On the right of a lifter's boom head, two capped hose unions need a firm seat. No line runs through them at present; they are blanked connections.

- The seat is the flat outer face of a steel side plate, with a free field of 110 mm along the boom by 75 mm high.
- The unions have M14 x 1.5 threads 9 mm long and hexagons 17 mm across flats. They point forward along the boom, one above the other, and the plate runs on beneath them.
- A spanner must turn either union with the other in place.
- The part must not stand out more than 30 mm from the plate, since the boom passes close to door frames.
- Knocks, rain and dust.
- 60 a year.

It is a plain block of S355, 88 x 60 x 25 mm, so it can be welded straight to the steel side plate and shrug off a knock against a door frame. At 25 mm it stays inside the 30 mm allowed.

The two bores are 28 mm apart. A 17 mm hexagon is 19.6 mm over its corners, so 8 mm stays free between the unions, and its flats lie only 4 mm off the plate. The jaw of an open spanner is about 10 mm wide and has no room to turn there. With the union's cap off, a deep 17 mm socket does it from the front: at no more than 24 mm outside, it clears the plate by 0.5 mm and the other union by 6 mm. With the cap on, it would grip the cap's own hexagon. A sliding T-bar turns the socket, swung on the side away from the plate; a ratchet's head is about 32 mm across and would strike the plate, which lies 12.5 mm from the axis. No weld may run across the block's front end, where it would foul hexagons and socket. Beside each thread, 5.5 mm of wall remains.

Both bores run right through at 12.5 mm, which is the tapping size for M14 x 1.5. One drill therefore makes the passage and prepares the thread. The front ends are tapped 12 mm deep for the 9 mm of union thread.

Open at the rear, the bores would let rain and dust reach the threads from behind, and water would stand in them while the boom points down. So a push-in rubber plug for a 12.5 mm hole closes each rear mouth, and comes out again if a line is ever laid. It is a ribbed one, which grips the bore's wall; a snap-in plug needs the back of a thin sheet to catch on. With a head of at most 16 mm it stays 4.5 mm off the plate, which leaves room for a weld of up to 4 mm across the rear end. The plugs go in after welding and painting.

The block is sawn from flat bar, then drilled and tapped from one end in a single clamping.

The model, in CadQuery:

```python
"""Right hose block. Its two unions are capped, as no line runs through them.

X is forward along the boom, Z up; the origin lies in the middle of the rear end, 12.5 from the side plate.
"""

import cadquery as cq

BLOCK_L = 88
HOSE_PITCH = 28

result = (
    cq.Workplane("XY")
    .box(BLOCK_L, 25, 60, centered=(False, True, True))
    .faces(">X")
    .workplane(origin=(BLOCK_L, 0, 0))
    .pushPoints([(0, s * HOSE_PITCH / 2) for s in (-1, 1)])
    .cboreHole(
        12.5,  # a ribbed rubber plug closes each rear mouth
        14, 12,  # M14 x 1.5
    )
)
```
